This is the end of a servo motor that bolts to the machine and holds the front bearing. Stations run rearward from the mounting face.

- Machine: 204 square pad, 180 H7 bore, four M12 on a 215 circle at 45°.
- Bearing: 100 outside, stations 22 to 47.
- Keeper: 139.9 across, 13 to 22, clamps the bearing by three M5x12 on a 122 circle, heads seated at 18.5.
- Cover: 167.9 across, O-ring sealed, back at 13.
- Aluminium frame from 65: 179 barrel, 180 across its flats, 169 H7 register 7.5 deep, from which the bore tapers to 165 at 76.5, sealed by a 162 x 2 O-ring. Four M8 rods at (80, 43.5) and quarter turns enter 16 deep; a 5 mm pin sits at (84, 32).
- Coil heads: radii 56 to 77, from 50 back.

The bearing brings 3.3 kN radially and 1.1 kN axially, the frame 150 N m. It reaches 115 °C in coolant splash. 2,000 a year.

At 115 °C an aluminium seat would open by 0.1 mm round a 100 mm steel bearing, so the bracket is cast iron. Sand casting suits the deep pockets at 2,000 a year; they have 2° of draft, and all fits are turned.

The bearing goes in from the front against a 4 mm lip with a 90 bore. The keeper's recess ends at 22.5, half a millimetre behind the bearing's face, so the keeper clamps the bearing and not the floor. Behind that floor the web is 10.5 thick, but the M5 holes run 13 deep with their points. Six ribs, 7 high, stiffen the web, and every other one takes a screw. The hub ends at 51 with a 5 mm chamfer, which clears the coil heads.

The flange is 25 thick, spot-faced to 23.5 under the bolts. At the rear, an 8 mm spigot with an O-ring groove centres the frame.

The model, in CadQuery:

```python
"""Front bracket."""

from math import cos, hypot, radians, sin, tan
import cadquery as cq

PITCH = {2.5: 0.45, 3: 0.5, 4: 0.7, 5: 0.8, 6: 1, 8: 1.25, 16: 2}
LEAD_IN, DRILL_POINT = 0.5, 118
SLIP = 0.04  # a spigot's play in its register
FLANGE, FLANGE_CORNERS, FLANGE_BLEND, FLANGE_T = 204, 250, 12, 25
BOLT_CIRCLE, BOLT_HOLE = 215, 15
SPOT_FACE_D, SPOT_FACE = 26, 1.5  # seats of the mounting bolts
PILOT_D, PILOT_H = 180, 3
BODY, BARREL = 180, 179
FLAT_W, FLANK, EDGE_R, BLEND_R = 81, 70, 12.5, 15
FRONT_SEAM = 65
DRAFT, POCKET_DRAFT, CAST_R, STOCK = 1, 2, 3, 2.5  # of the sand castings
FRAME_BORE, SPIGOT_L, CAVITY_D = 168, 8, 159
RING_GROOVE_W = 2.7
RING_GROOVE_D = 164.9
RING_LAND = 2
JOINT_D = 169
JOINT_GROOVE_D = RING_GROOVE_D + JOINT_D - FRAME_BORE
ROD = 8
ROD_SPOT = (80, 43.5)
DOWEL_D = 5
DOWEL_SET = 13
DOWEL_SPOT = (84, 32)
FRONT_BEARING, FRONT_BEARING_AT = (45, 100, 25, 62), 22
FRONT_BEARING_END = FRONT_BEARING_AT + FRONT_BEARING[2]
COVER_BACK = 13
COVER_GAP = 1
FRONT_WEB, FRONT_HUB_D, FRONT_HUB_END, HUB_CHAMFER, FRONT_LIP_D, RIB_T, RIB_H, RIBS = 33, 114, 51, 5, 90, 12, 7, 6
KEEPER_D = 140
KEEPER_T = FRONT_BEARING_AT - COVER_BACK
KEEPER_GAP = 0.5
KEEPER_CIRCLE = 122
KEEPER_SCREW = (5, 12)
KEEPER_ANGLES = (90, 210, 330)


def slope(angle):
    return tan(radians(angle))


def polar(radius, angle):
    return radius * cos(radians(angle)), radius * sin(radians(angle))


def on_circle(diameter, angles):
    return [polar(diameter / 2, a) for a in angles]


ROD_SPOTS = [ROD_SPOT, (-ROD_SPOT[1], ROD_SPOT[0]), (-ROD_SPOT[0], -ROD_SPOT[1]), (ROD_SPOT[1], -ROD_SPOT[0])]
FRONT_DOWEL = DOWEL_SPOT
BOLT_SPOTS = on_circle(BOLT_CIRCLE, (45, 135, 225, 315))
ROD_TAP = (18, 22)
KEEPER_TAP = (9.5, 12)


def section(points):
    """Half section for a revolve: (radius, z), or (radius, z, corner radius)."""
    outline = [p[:2] for p in points]
    half = cq.Sketch().polygon(outline + outline[:1])
    for r, z, *corner in points:
        if corner:
            half.reset().vertices(cq.selectors.NearestToPointSelector((r, z, 0))).fillet(corner[0])
    return cq.Workplane("XZ").placeSketch(half)


def turned(points):
    """A half section revolved about the Z axis."""
    return section(points).revolve(360, (0, 0, 0), (0, 1, 0))


def tap_hole(d, depth):
    """A blind thread at its major diameter, with the drilled hole beyond it; the mouth is on z = 0."""
    core = (d - PITCH[d]) / 2
    return turned([(0, 1), (d / 2, 1), (d / 2, -depth[0]), (core, -depth[0]), (core, -depth[1]), (0, -depth[1] - core / slope(DRILL_POINT / 2))])


def plain_hole(d, depth):
    """A blind hole with the drill's point; the mouth is on z = 0."""
    return turned([(0, 1), (d / 2, 1), (d / 2, -depth), (0, -depth - d / 2 / slope(DRILL_POINT / 2))])


def body_outline(grow=0):
    """The body's section, a given amount larger all round."""
    half, barrel, edge = BODY / 2 + grow, BARREL / 2 + grow, EDGE_R + grow
    top, depth = FLAT_W / 2 + edge * slope(FLANK / 2), BODY / 6
    side = [(half, -top), (half, top), (half - depth, top + depth / slope(FLANK)), (half - depth, -top - depth / slope(FLANK)), (half, -top)]
    outline = cq.Sketch().circle(barrel)
    for angle in (0, 90, 180, 270):
        outline.polygon(side, angle)
    return (
        outline.clean()
        .vertices().filter(lambda v: hypot(v.Center().x, v.Center().y) < barrel + 1).fillet(BLEND_R - grow)
        .reset()
        .vertices().filter(lambda v: max(abs(v.Center().x), abs(v.Center().y)) > half - 0.01).fillet(edge)
        .reset()
    )


def spigot_profile(face, way):
    """A bracket's spigot with its O-ring groove, from the nose to the joint face."""
    r, root, nose = (JOINT_D - SLIP) / 2, JOINT_GROOVE_D / 2, face + way * SPIGOT_L
    near, far = face + way * RING_LAND, face + way * (RING_LAND + RING_GROOVE_W)
    return [(r - LEAD_IN, nose), (r, nose - way * 1.5), (r, far), (root, far), (root, near), (r, near), (r, face)]


def cast_spigot(d, root, nose):
    """A spigot as cast: with stock, draft and a fillet at its root."""
    r, sunk = d / 2 + STOCK, root + (1 if root > nose else -1)
    return turned([(0, sunk), (r + STOCK, sunk), (r + STOCK, root), (r + abs(nose - root) * slope(POCKET_DRAFT), root, 2), (r, nose), (0, nose)])


FRONT_FACE = [(FLANGE_CORNERS / 2 + 2, 0), (PILOT_D / 2, 0), (PILOT_D / 2, LEAD_IN - PILOT_H), (PILOT_D / 2 - LEAD_IN, -PILOT_H)]
COVER_FLOOR, KEEPER_FLOOR = COVER_BACK + COVER_GAP, FRONT_BEARING_AT + KEEPER_GAP
FRONT_BORE = [(FRAME_BORE / 2 + LEAD_IN, -PILOT_H), (FRAME_BORE / 2, 1.5 - PILOT_H), (FRAME_BORE / 2, COVER_FLOOR),
              (KEEPER_D / 2 + LEAD_IN, COVER_FLOOR), (KEEPER_D / 2, COVER_FLOOR + LEAD_IN), (KEEPER_D / 2, KEEPER_FLOOR)]
FRONT_SEAT = [(FRONT_BEARING[1] / 2 + LEAD_IN, KEEPER_FLOOR), (FRONT_BEARING[1] / 2, KEEPER_FLOOR + LEAD_IN), (FRONT_BEARING[1] / 2, FRONT_BEARING_END),
              (FRONT_LIP_D / 2, FRONT_BEARING_END), (FRONT_LIP_D / 2, FRONT_HUB_END)]


def bracket_rib(length):
    """A rib between the front bracket's hub and its wall; every other one takes a screw of the keeper."""
    foot = RIB_T / 2 + CAST_R
    half = [(foot, FRONT_WEB - 1), (foot, FRONT_WEB), (RIB_T / 2, FRONT_WEB, 2), (RIB_T / 2 - RIB_H * slope(2 * POCKET_DRAFT), FRONT_WEB + RIB_H, 2)]
    return section(half + [(-x, *rest) for x, *rest in half[::-1]]).extrude(length / 2, both=True)


def front_casting():
    """The front bracket as cast; it parts at the back of the flange."""
    lean, nose = slope(POCKET_DRAFT), FRONT_SEAM + SPIGOT_L + STOCK
    hub_end, bore, recess, pilot = FRONT_HUB_END + STOCK, FRONT_LIP_D / 2 - STOCK, FRAME_BORE / 2 - STOCK, -PILOT_H - STOCK
    shoulder, step = FRONT_HUB_END - HUB_CHAMFER, KEEPER_D / 2 - STOCK

    flange = cq.Sketch().rect(FLANGE, FLANGE).circle(FLANGE_CORNERS / 2, mode="i").vertices().fillet(FLANGE_BLEND)
    body = (
        cq.Workplane("XY")
        .placeSketch(*[body_outline((FRONT_SEAM - z) * slope(DRAFT)).moved(cq.Location(cq.Vector(0, 0, z))) for z in (FLANGE_T, FRONT_SEAM + STOCK)])
        .loft(ruled=True)
    )
    casting = (
        cq.Workplane("XY", origin=(0, 0, FLANGE_T))
        .placeSketch(flange)
        .extrude(-FLANGE_T - STOCK, taper=DRAFT)
        .union(body)
    )
    flange_back = casting.faces("|Z").faces(">Z[-2]").val()
    casting = casting.newObject(flange_back.innerWires()[0].Edges()).fillet(CAST_R)

    casting = (
        casting
        .union(cast_spigot(FRAME_BORE, FRONT_SEAM + STOCK, nose))
        .union(cast_spigot(PILOT_D, -STOCK, pilot))
        .cut(turned([(0, nose), (CAVITY_D / 2 + SPIGOT_L * lean, nose), (CAVITY_D / 2 - (FRONT_SEAM + STOCK - FRONT_WEB) * lean, FRONT_WEB, CAST_R),
                     (FRONT_HUB_D / 2 + (shoulder - FRONT_WEB) * lean, FRONT_WEB, CAST_R), (FRONT_HUB_D / 2, shoulder), (FRONT_HUB_D / 2 - HUB_CHAMFER - STOCK, hub_end),
                     (bore, hub_end), (bore - (hub_end - FLANGE_T) * lean, FLANGE_T), (bore, KEEPER_FLOOR - STOCK), (step - KEEPER_T * lean, KEEPER_FLOOR - STOCK, CAST_R),
                     (step, COVER_FLOOR - STOCK), (recess - (COVER_FLOOR + PILOT_H) * lean, COVER_FLOOR - STOCK, CAST_R), (recess, pilot), (0, pilot)]))
    )
    rib = bracket_rib((CAVITY_D - FRONT_HUB_D) / 2 + CAST_R).translate((0, (FRONT_HUB_D + CAVITY_D) / 4, 0))
    for i in range(RIBS):
        casting = casting.union(rib.rotate((0, 0, 0), (0, 0, 1), i * 360 / RIBS))
    return casting


outside, nose = FRONT_FACE[0][0], FRONT_SEAM + SPIGOT_L
bracket = front_casting().intersect(
    turned([*FRONT_FACE, *FRONT_BORE, *FRONT_SEAT, (FRONT_HUB_D / 2 + 2, FRONT_HUB_END),
            (FRONT_HUB_D / 2 + 2, nose), *spigot_profile(FRONT_SEAM, 1), (outside, FRONT_SEAM)])
)
bracket = (
    bracket.copyWorkplane(cq.Workplane("XY", origin=(0, 0, FLANGE_T + CAST_R)))
    .pushPoints(BOLT_SPOTS)
    .cboreHole(BOLT_HOLE, SPOT_FACE_D, CAST_R + SPOT_FACE)
)
keeper_hole = tap_hole(KEEPER_SCREW[0], KEEPER_TAP).rotate((0, 0, 0), (1, 0, 0), 180)
for x, y in on_circle(KEEPER_CIRCLE, KEEPER_ANGLES):
    bracket = bracket.cut(keeper_hole.translate((x, y, KEEPER_FLOOR)))
rod_hole = tap_hole(ROD, ROD_TAP)
for x, y in ROD_SPOTS:
    bracket = bracket.cut(rod_hole.translate((x, y, FRONT_SEAM)))
bracket = bracket.cut(plain_hole(DOWEL_D, DOWEL_SET).translate((*FRONT_DOWEL, FRONT_SEAM)))

result = bracket
```
